This is the body of a weekly pill organizer. It keeps seven loose day boxes in a stack, lets the lowest out and takes the used one back on top. Heights are from its underside.

- Each box is 106.7 mm long, 34 mm wide and 16.5 mm high, with arched ends and a 4 mm radius round its bottom edge.
- The lowest box is pulled out endways to the left, held by its sides. The used one goes in from the right. A fingertip can push the top box back out.
- No box slides out when the holder is carried upright, and all seven fronts can be seen.
- An ABS cap closes the top at 126.2 mm. Its lip hangs 3.2 mm inside, 1.8 mm in from the holder's outline at front and back and 1.3 mm at the ends.
- Loads: 100 N on the cap's middle, 50 N on its end, 50 N gripping front and back.
- Room: 115 x 45 mm, cap included.
- 200,000 a year; moulds may have slides but no lifters.

ABS, injection moulded, is stiff and can be cemented to the cap. The core leaves through the open top, and slides to front and back form the window and the end openings.

The core needs 0.5 degrees of draft, so front and back grow from 1.5 mm at the rim to 2.6 mm at the floor. The fit is therefore set low down, at about 0.46 mm an end and 0.47 mm a side, against three ribs on the back wall.

The exit is 19.5 mm high: one box passes and the wall above holds the second. Its sill stands 2.1 mm above the 2 mm floor, and a dished edge, 2.2 mm up over 4 mm, lifts the box's rounded edge over it.

Six boxes reach 101 mm, so the entry's sill at 102.5 mm keeps the seventh in. Just below it both ends open out by 0.5 mm to lead a falling box. The finger opening is 16.5 mm across and starts 2.75 mm above the top box's underside, so the wall below it stops that box.

CAD program (FreeCAD, mm):

```python
"""Holder."""

import FreeCAD as App
import Part
from FreeCAD import Vector
from math import radians, sqrt, tan

height = 128
least_draft = 0.5
root_r = 0.3  # the lead-in on the holder's rim, and how far the flare ends under the entry's sill
dimple_r, dimple_h, dimple_draft = 3, 0.5, 60  # keeps a gate's stub off the holder's underside
holder_l, holder_flat = 112.5, 89  # overall, and the straight part of front and back
holder_d = 40.5
corner_r, foot_r, edge_r = 8, 6, 0.6
wall = 1.5  # front and back at the rim; it thickens toward the floor
floor, ramp_l, ramp_h = 2, 4, 2.2  # the floor, and its dished edge that leads a box over the sill
band_w, band_rise, band_slant, band_blend = 62.5, 1.5, 30, 1.2
band_low, band_sag, band_r = 7, 6.5, 6
window_w, window_low, window_top, window_sag, window_draft = 49.5, 12.5, 117.5, 4.5, 2
window_top_r, window_low_r, arch_r, arch_h = 3.5, 2, 13.5, 3
port_h, port_x = 19.5, 44.4  # exit and entry: their height, and the centre of their round ends
exit_sill, entry_sill = 4.1, 102.5
flare, flare_h, flare_z = 0.5, 2.5, entry_sill - root_r  # both ends of the shaft open out just under the entry's sill and lead a falling lid in
finger_d, finger_x, finger_z = 16.5, -56, 112
rib_w = 0.8  # crest of a guide rib at its top
rib_h, rib_pitch = 0.5, 30
cap_h = 5.2
cap_t = 1.8
rim_z = height - cap_t


def slope(length, angle):
    return length * tan(radians(angle))


def chain(*spans):
    """A wire of lines through two points and arcs through three."""
    return Part.Wire(
        [(Part.Arc if len(span) == 3 else Part.LineSegment)(*span).toShape() for span in spans]
    )


def edges_at(shape, z):
    """The edges centred at a height."""
    return [edge for edge in shape.Edges if abs(edge.CenterOfMass.z - z) < 1e-3]


def rounded(outline, r, chosen=lambda corner: True):
    """The closed outline with its chosen corners rounded."""
    face = Part.Face(outline)
    normal = face.normalAt(0, 0)
    block = face.extrude(normal * r)
    corners = [
        edge
        for edge in block.Edges
        if abs(edge.tangentAt(edge.FirstParameter).dot(normal)) > 0.99 and chosen(edge.Vertexes[0])
    ]
    block = block.makeFillet(r, corners)
    return min(block.Faces, key=lambda side: side.CenterOfMass.dot(normal)).OuterWire


def tapered(outline, along, angle):
    """The outline extruded along a vector, narrowing by the angle."""
    end = outline.makeOffset2D(-slope(along.Length, angle)).translated(along)
    return Part.makeLoft([outline, end], True, True)


def plan(z=0, stretch=0):
    """Straight sides and arched ends."""
    x, y, end = holder_flat / 2 + stretch, holder_d / 2, holder_l / 2 + stretch
    a, b, c, d = Vector(-x, -y, z), Vector(x, -y, z), Vector(x, y, z), Vector(-x, y, z)
    outline = chain((a, b), (b, Vector(end, 0, z), c), (c, d), (d, Vector(-end, 0, z), a))
    return rounded(outline, corner_r)


def inner_plan(z, stretch=0, ramp=0):
    """The holder's outline without its band, drawn in all round and stretched at both ends."""
    return plan(z, stretch).makeOffset2D(-(wall + slope(rim_z - z, least_draft) + ramp))


def dimple():
    """A shallow dish round a gate."""
    dish = Part.makeCone(dimple_r, dimple_r - slope(dimple_h, dimple_draft), dimple_h)
    return dish.makeFillet(2 * dimple_h, edges_at(dish, dimple_h))


def shield(width, low, sag, top, r, y=0):
    """Upright sides over a sagging lower edge."""
    x = width / 2
    a, b = Vector(-x, y, low + sag), Vector(x, y, low + sag)
    c, d = Vector(x, y, top), Vector(-x, y, top)
    outline = chain((a, Vector(0, y, low), b), (b, c), (c, d), (d, a))
    return rounded(outline, r, lambda corner: corner.Z < (low + top) / 2)


def sleeve():
    """The outside of the holder, with the band round its window."""
    band = tapered(
        shield(band_w, band_low, band_sag, height + band_r / 2, band_r, -holder_d / 2),
        Vector(0, -band_rise, 0),
        band_slant,
    )
    body = Part.Face(plan()).extrude(Vector(0, 0, height))
    body = body.makeFillet(foot_r, edges_at(body, 0))
    body = body.fuse(band).common(
        Part.makeBox(
            2 * holder_l, 2 * holder_d, 2 * rim_z, Vector(-holder_l, -holder_d, -rim_z)
        )
    )
    root_and_crown = []
    for edge in body.Edges:
        middle = edge.CenterOfMass
        if (
            abs(middle.x) < band_w / 2 + 1
            and middle.y < 0
            and band_low < middle.z < rim_z - 1
            and edge.BoundBox.YLength < band_rise / 2
        ):
            root_and_crown.append(edge)
    return body.makeFillet(band_blend, root_and_crown)


def guide_rib():
    """A low rib with 45 degree flanks, which follows the back wall and widens toward the floor."""
    sections = []
    for z in (floor, height - cap_h):
        fall = slope(rim_z - z, least_draft)
        x, y = (rib_w + fall) / 2, holder_d / 2 - wall - fall
        points = [
            Vector(-x, y - rib_h, z),
            Vector(x, y - rib_h, z),
            Vector(x + 2 * rib_h, y + rib_h, z),
            Vector(-x - 2 * rib_h, y + rib_h, z),
        ]
        sections.append(Part.makePolygon(points + points[:1]))
    return Part.makeLoft(sections, True, True)


def shaft():
    """The room for the stack: wider toward the rim, and hollow behind the band."""
    behind_band = Part.Face(
        shield(band_w, band_low + wall, band_sag, height, band_r)
    ).extrude(Vector(0, -holder_d, 0))
    x, y = band_w / 2 - 0.75 * wall, holder_d / 2 - wall
    corners = [
        Vector(i * x, j * y - band_rise, rim_z)
        for i, j in ((-1, -1), (1, -1), (1, 1), (-1, 1), (-1, -1))
    ]
    hollow = tapered(
        rounded(Part.makePolygon(corners), wall), Vector(0, 0, floor - rim_z), least_draft
    ).common(behind_band)
    sections = [
        inner_plan(floor, ramp=ramp_l),
        inner_plan(floor + ramp_h),
        inner_plan(flare_z - flare_h),
        inner_plan(flare_z, flare),
        inner_plan(rim_z, flare),
    ]
    room = Part.makeLoft(sections, True, True)
    room = room.makeFillet(ramp_h, edges_at(room, floor))
    room = room.fuse(hollow).removeSplitter()
    rib = guide_rib()
    for x in (-rib_pitch, 0, rib_pitch):
        room = room.cut(rib.translated(Vector(x, 0, 0)))
    return room


def window():
    x, y = window_w / 2, -holder_d / 2
    arch_x = sqrt(arch_r**2 - (arch_r - arch_h) ** 2)
    low_right, low_left = (Vector(i * x, y, window_low + window_sag) for i in (1, -1))
    top_right, top_left = (Vector(i * x, y, window_top) for i in (1, -1))
    arch_right, arch_left = (Vector(i * arch_x, y, window_top) for i in (1, -1))
    outline = chain(
        (low_right, top_right),
        (top_right, arch_right),
        (arch_right, Vector(0, y, window_top + arch_h), arch_left),
        (arch_left, top_left),
        (top_left, low_left),
        (low_left, Vector(0, y, window_low), low_right),
    )
    outline = rounded(
        outline,
        window_top_r,
        lambda corner: corner.Z > window_low + 2 * window_sag and abs(corner.X) > arch_r,
    )
    outline = rounded(
        outline,
        window_low_r,
        lambda corner: corner.Z < window_low + 2 * window_sag or abs(corner.X) < arch_r,
    )
    depth = 2 * wall
    spread = slope(depth, window_draft)
    inner = outline.makeOffset2D(-spread).translated(Vector(0, depth, 0))
    outer = outline.makeOffset2D(spread).translated(Vector(0, -depth, 0))
    return Part.makeLoft([inner, outer], True, True)


def slot(x, z):
    """An upright outline with round ends, centred at x over its sill at z."""
    left, right, r = x - port_h / 2, x + port_h / 2, port_h / 2
    a, b = Vector(left, 0, z), Vector(right, 0, z)
    c, d = Vector(right, 0, z + port_h), Vector(left, 0, z + port_h)
    return chain(
        (a, b), (b, Vector(right + r, 0, z + r), c), (c, d), (d, Vector(left - r, 0, z + r), a)
    )


def ports():
    """Exit, entry and finger opening, drafted from the middle to front and back."""
    forward = Vector(0, -holder_d, 0)
    halves = [
        tapered(slot(-port_x - port_h / 2, exit_sill), forward, -least_draft),
        tapered(slot(port_x + port_h / 2, entry_sill), forward, -least_draft),
        Part.makeCone(
            finger_d / 2,
            finger_d / 2 + slope(holder_d, least_draft),
            holder_d,
            Vector(finger_x, 0, finger_z),
            Vector(0, -1, 0),
        ),
    ]
    halves += [half.mirror(Vector(0, 0, 0), Vector(0, 1, 0)) for half in halves]
    return halves[0].multiFuse(halves[1:])


def on_skin(edge, body):
    """Whether the middle of the edge lies on the body's skin."""
    middle = Part.Vertex(edge.valueAt((edge.FirstParameter + edge.LastParameter) / 2))
    return any(face.distToShape(middle)[0] < 1e-3 for face in body.Faces)


outside, openings = sleeve(), ports()
holder = outside.cut(openings)
port_edges = [
    edge for edge in holder.Edges if on_skin(edge, openings) and on_skin(edge, outside)
]
far_corner = Part.Vertex(holder_l, holder_d, height)
port_edges.sort(key=lambda edge: edge.distToShape(far_corner)[0])
holder = holder.makeFillet(edge_r, port_edges)
holder = holder.makeChamfer(root_r, edges_at(holder, rim_z))
holder = holder.cut(shaft()).cut(window()).cut(dimple())
front = min(holder.Faces, key=lambda face: face.CenterOfMass.y)
inner_wires = [wire for wire in front.Wires if not wire.isSame(front.OuterWire)]
holder = holder.makeFillet(edge_r, inner_wires[0].Edges)

result = holder
Part.show(result)
```
